Every fixed contact in a handlebar switch is one and the same piece, which carries 5 A at 12 V from a soldered wire to a moving brass bridge. It sits in phenolic boards, in 1.7 mm holes through 1.5 mm of material. In some boards the hole has a seat 3.2 mm wide and 0.5 mm deep, and the contact must stand 0.3 mm above the face; there the bridge slides on and off it sideways under about 2 N. In the others the bridge is pushed straight onto it, with up to 50 N on each contact. The wire is soldered behind the board, where there is about 1 mm of height. Ten go into each switch assembly, which makes 2,000,000 a year. Rain may reach the inside, though the contacts are greased.

At two million a year this is a cold-headed rivet, and ductile brass C260 lets the tail be set without splitting. A 4 µm coat of silver keeps the contact face good.

The head is 3 mm wide and 0.8 mm high, so in a 0.5 mm seat it stands 0.3 mm proud. It takes 0.8 x (3 / 1.6)² = 2.8 mm of wire, or 1.8 wire diameters, which heads without buckling. A 0.3 mm radius round its rim lets the bridge climb on from the side.

The 1.6 mm shank has 2.0 mm² of section, so 5 A is 2.5 A/mm². It is 1.5 mm long under the head, like the boards. The tail is riveted over to 2.4 mm wide and 0.8 mm high, which grips the board and gives the solder a surface.

CAD program (OpenSCAD, mm):

```openscad
/* Contact rivet. */

$fn = 96;

HEAD_D = 3;
HEAD_H = 0.8;
HEAD_R = 0.3;
SHANK_D = 1.6;
SHANK_L = 1.5;
TAIL_D = 2.4;
TAIL_H = 0.8;

is_set = true;
tail_d = is_set ? TAIL_D : SHANK_D;

tail_top = -HEAD_H - SHANK_L;
tail_end = tail_top - TAIL_H * pow(TAIL_D / tail_d, 2);

module rivet() {
    rotate_extrude()
        polygon(concat(
            [[0, 0]],
            [for (a = [90:-5:0])
                [HEAD_D / 2 - HEAD_R + HEAD_R * cos(a), -HEAD_R + HEAD_R * sin(a)]],
            [
                [HEAD_D / 2, -HEAD_H],
                [SHANK_D / 2, -HEAD_H],
                [SHANK_D / 2, tail_top],
                [tail_d / 2, tail_top],
                [tail_d / 2, tail_end],
                [0, tail_end]
            ]
        ));
}

rivet();
```
